Design the cap that atomises the paint and flattens the spray. Measure back from the nozzle's tip.

- Nozzle: 1.4 mm diameter to 1.3, widening to 4.2 at 2.8. Sealing taper at 30° to the axis, 8.1 mm at 5.4 to 10.4 at 7.4, then a hexagon 15 mm over corners. Flange 22.6 mm across at 11.7.
- Atomising air arrives inside the taper, fan air outside it, past the flange: 80 L/min each, up to 0.6 MPa.
- Body: 24.2 mm bore starting at 7.5, in a 26 mm rim. Two notches in the rim, 90° apart, one at the bottom and one at the side, 1.8 wide and 2.7 deep, must fix the spray upright or level.
- Retaining ring: 16 mm opening. Its flat face presses at 4.5, out to 19 mm, with about 500 N; behind that it widens to 27 mm at 6.8.

Solvent mist surrounds it. The cap is turned by hand. 1,200 a year.

Two airs must leave separately from one small piece. Aluminium 6061, anodised, suits the turning, horn milling and fine drilling.

A 2.2 mm centre hole leaves a 0.4 mm gap round the nozzle's tip for atomising air. Two 0.6 mm holes beside it add a little more. Fan air enters a 17 mm recess, climbs a 1.8 mm feed in each horn and leaves by 1.1 mm jets. These point 60° to the axis and meet 4.6 mm ahead of the tip. The feeds total 5.1 mm² against 1.9 mm² of jets, so the jets control the flow.

The taper seat is 0.8 mm long axially. The 24 mm rim ends at 10.9 mm, 0.8 mm short of the nozzle's flange, so that fan air can pass and the taper always seats first.

A 1.5 mm hole through the rim takes a grooved pin for the notches. It lies 2.25 mm from both edges of the rim, 1.5 times its diameter.

CAD program (CadQuery, mm):

```python
"""Air cap."""

from math import cos, hypot, radians, sin, tan
import cadquery as cq

REAR = (1, 0, 0)
FRONT = (-1, 0, 0)
UP = (0, 0, 1)
SIDES = (-1, 1)


class Drilling:
    def __init__(self, at, along, d, depth, point=118):
        self.at, self.along = cq.Vector(*at), cq.Vector(*along)
        self.d, self.depth, self.point = d, depth, point


def slope(degrees):
    return tan(radians(degrees))


def profile(*points, bore=False):
    """A turned outline as (x, diameter) from front to rear; a third number chamfers that corner."""
    beyond = 999 if bore else 0
    chain, out = [(points[0][0], beyond), *points, (points[-1][0], beyond)], []
    for before, (x, d, *chamfer), after in zip(chain, chain[1:], chain[2:]):
        for other in (before, after) if chamfer else ():
            share = chamfer[0] / hypot(other[0] - x, (other[1] - d) / 2)
            out.append((x + (other[0] - x) * share, d + (other[1] - d) * share))
        out += [] if chamfer else [(x, d)]
    return out


TAPER = slope(30)
SEAT_ROOM = 0.8  # left ahead of what moves with a seat, for tolerances of 0.6 in all and for bedding in
RIM_BORE = 24.2
CONE_X, CONE_D = 5.4, 8.1
BAFFLE_X = 11.7
CENTRE_D, NOSE_TOP_D, NOSE_D, NOSE_H, FACE_D, NECK_D, DOME_ANGLE = 2.2, 2.6, 5.2, 0.7, 8, 15.6, 30
HORN_X, KNEE_X, HORN_Y, HORN_TIP_D, HORN_TIP_W, HORN_DRAFT, HORN_FILLET = -3.3, -1, 3.5, 13.2, 3.8, 5, 0.8
JET_D, JET_ANGLE, JET_FACE_W, JET_X = 1.1, 30, 2, (HORN_X + KNEE_X) / 2
JET_Y = HORN_Y + (KNEE_X - JET_X) * slope(JET_ANGLE)
JETS = [Drilling((JET_X, s * JET_Y, 0), (sin(radians(JET_ANGLE)), s * cos(radians(JET_ANGLE)), 0), JET_D, 2.1) for s in SIDES]
FACE_HOLE_D, FACE_HOLE_Y = 0.6, 1.9
FACE_HOLES = [Drilling((0, s * FACE_HOLE_Y, 0), REAR, FACE_HOLE_D, 1.9, 180) for s in SIDES]
CAP_SHOULDER_X, CAP_SHOULDER_D, CAP_FLANGE_X, CAP_L, CAP_D = 4.5, 18.6, 6.4, BAFFLE_X - SEAT_ROOM, RIM_BORE - 0.2
RECESS_X, RECESS_D, FEED_D, FEED_Y = 6.2, 17, 1.8, 6.1
CAP_BACK = profile((CAP_SHOULDER_X, NECK_D), (CAP_SHOULDER_X, CAP_SHOULDER_D), (CAP_FLANGE_X, CAP_D), (CAP_L, CAP_D, 0.3))
DOME = [(0, NOSE_TOP_D), (NOSE_H, NOSE_D), (NOSE_H, FACE_D), (NOSE_H + (CAP_D + 2 - FACE_D) / 2 * slope(DOME_ANGLE), CAP_D + 2), (CAP_L, CAP_D + 2)]
HORN_BLANK = [(HORN_X, HORN_TIP_D), (HORN_X + 0.4, NECK_D), (CAP_SHOULDER_X, NECK_D)]
CAP_CHAMBER = Drilling((CAP_L, 0, 0), FRONT, 7.8, CAP_L - 2.6)
CAP_BORE = profile((CONE_X - (CONE_D - CAP_CHAMBER.d) / 2 / TAPER, CAP_CHAMBER.d), (RECESS_X, CONE_D + 2 * (RECESS_X - CONE_X) * TAPER),
                   (RECESS_X, RECESS_D), (CAP_L, RECESS_D, 0.3), bore=True)
HORN_FEEDS = [Drilling((RECESS_X, s * FEED_Y, 0), FRONT, FEED_D, 7.9) for s in SIDES]
CAP_PIN_D = 1.5
CAP_PIN_X = (CAP_FLANGE_X + CAP_L) / 2
CAP_PIN_HOLE = Drilling((CAP_PIN_X, 0, -CAP_D / 2), UP, CAP_PIN_D, (CAP_D - RECESS_D) / 2 + 1)  # drilled H11: the pin's ridges, 1.6 across, are 0.1 tight


def turned(outline):
    """Revolves an outline about the x axis."""
    points = [(outline[0][0], 0), (outline[-1][0], 0), *[(x, d / 2) for x, d in reversed(outline)]]
    return cq.Workplane("XY").polyline(points).close().revolve(360, (0, 0, 0), (1, 0, 0))


def bored(body, d, start, end):
    return body.cut(turned([(start, d), (end, d)]))


def drilled(body, *holes):
    for h in holes:
        body = body.cut(cq.Solid.makeCylinder(h.d / 2, h.depth + 0.6, h.at - h.along * 0.6, h.along))
        if h.point < 180:
            body = body.cut(cq.Solid.makeCone(h.d / 2, 0, h.d / 2 / slope(h.point / 2), h.at + h.along * h.depth, h.along))
    return body


# both horns as one tapered bar
root = HORN_TIP_W / 2 + (CAP_SHOULDER_X - HORN_X) * slope(HORN_DRAFT)
cap = (
    cq.Workplane("XZ")
    .polyline([(HORN_X, HORN_TIP_W / 2), (HORN_X, -HORN_TIP_W / 2), (CAP_SHOULDER_X, -root), (CAP_SHOULDER_X, root)])
    .close()
    .extrude(NECK_D / 2 + 1, both=True)
)

sections = []
for x in (HORN_X, KNEE_X, CAP_SHOULDER_X):  # the gap between them, with bevelled edges
    y, z = HORN_Y + max(KNEE_X - x, 0) * slope(JET_ANGLE), JET_FACE_W / 2
    side = [(y + 3, -z - 3), (y, -z), (y, z), (y + 3, z + 3)]
    outline = [*side, *[(-a, -b) for a, b in side]]
    sections.append(cq.Wire.makePolygon([cq.Vector(x, a, b) for a, b in outline], close=True))
cap = cap.cut(cq.Solid.makeLoft(sections, True))

cap = cap.union(turned(DOME))
flanks = cap.faces("%PLANE").filter(lambda f: abs(f.normalAt().z) > 0.99)
cap = cap.newObject([max(f.Edges(), key=lambda e: e.Center().x) for f in flanks.vals()]).fillet(HORN_FILLET)
cap = cap.intersect(turned([*HORN_BLANK, *CAP_BACK[1:]]))
cap = cap.cut(turned(CAP_BORE))
cap = bored(cap, CENTRE_D, 0, RECESS_X)
cap = drilled(cap, CAP_CHAMBER, *HORN_FEEDS, *JETS, *FACE_HOLES, CAP_PIN_HOLE)

result = cap
```
